Hot refrigerant gas, at up to 34 bar, goes from a tee to the top of a condenser coil in an indoor air dryer (1,000 a year), through a line brazed into 8.1 mm sockets, 10 mm deep. From the coil socket's mouth, which faces the left side of the cabinet, the tee's mouth lies 66 mm to the right, 148 mm forward and 56 mm up, facing rearward. The coil's casing reaches 6 mm to the left and 39 mm up, a deck's rim hangs 74 mm up, a panel lip stands 48 mm to the left, and a ventilation grille 68 mm to the left begins 90 mm forward; hot pipes must stay 80 mm behind it.

The line has to leave the coil sideways, climb over its casing and come back inward before it passes the grille. That takes three right-angle bends in space, made on a CNC bender from 8 × 0.8 mm copper.

From the socket it runs 24 mm to the left, clear of the casing's 6 mm and the panel lip at 48. It rises 56 mm, between the casing's top at 39 and the deck's rim at 74, and has 13 and 14 mm free. Then it crosses 90 mm to the right and runs forward into the tee. On that last leg it lies 130 mm behind the grille.

The bend radius is 18 mm, a little over two diameters. The shortest straight, at the coil, is 16 mm, of which 10 mm sits in the socket.

At 34 bar the wall sees 3.4 × 7.2 / 1.6 = 15 MPa, and about 17 MPa on the outside of the bends, low even for annealed copper. The cut length is 315 mm.

The model, in CadQuery:

```python
"""Condenser inlet. The origin is the tube's end in the coil, 10 mm inside the socket's mouth; x points right, y to the rear and z up."""

import cadquery as cq

SKIN, PLATE = 1, 2  # panels; base, shelf and brackets
SHELF_Z = 480
COIL_Y = 276
COIL_Z = 250
TUBE_PITCH = 36
TUBE_ROWS = 8
TUBE_OUT = 15
COIL_X = 175
GAS = (8, 0.8, 18)
LAP = 10
TEE = 18
TEE_PITCH = 60
LANE_X = -215
PIPE_CLIP = (GAS[0], 2, 13)
LONG_POST = 40
HOT_X, HOT_Z = -125, SHELF_Z - PLATE - LONG_POST - GAS[0] / 2 - PIPE_CLIP[1]  # what is hot stays 80 or more behind the side grilles
TEE_Y = {name: -130 + k * TEE_PITCH for k, name in enumerate(("hot gas", "high", "fan", "relief", "service"))}
SEAT = TEE - LAP
TOP_TUBE = COIL_Z + TUBE_PITCH * (TUBE_ROWS - 1) / 2
TUBE_END = -COIL_X - SKIN - TUBE_OUT
ROUTES = {
    "condenser inlet": [(TUBE_END + LAP, COIL_Y, TOP_TUBE), (LANE_X, COIL_Y, TOP_TUBE), (LANE_X, COIL_Y, HOT_Z), (HOT_X, COIL_Y, HOT_Z), (HOT_X, TEE_Y["service"] + SEAT, HOT_Z)],
}


def pipe(points, d, wall, radius):
    """Bent tube, with its first point as the origin."""
    points = [cq.Vector(p) - cq.Vector(points[0]) for p in points]
    path = cq.Wire.makePolygon(points)
    path = path.fillet(radius, path.Vertices())
    return (
        cq.Workplane(cq.Plane(origin=(0, 0, 0), normal=points[1]))
        .circle(d / 2)
        .circle(d / 2 - wall)
        .sweep(path)
    )


result = pipe(ROUTES["condenser inlet"], *GAS)
```
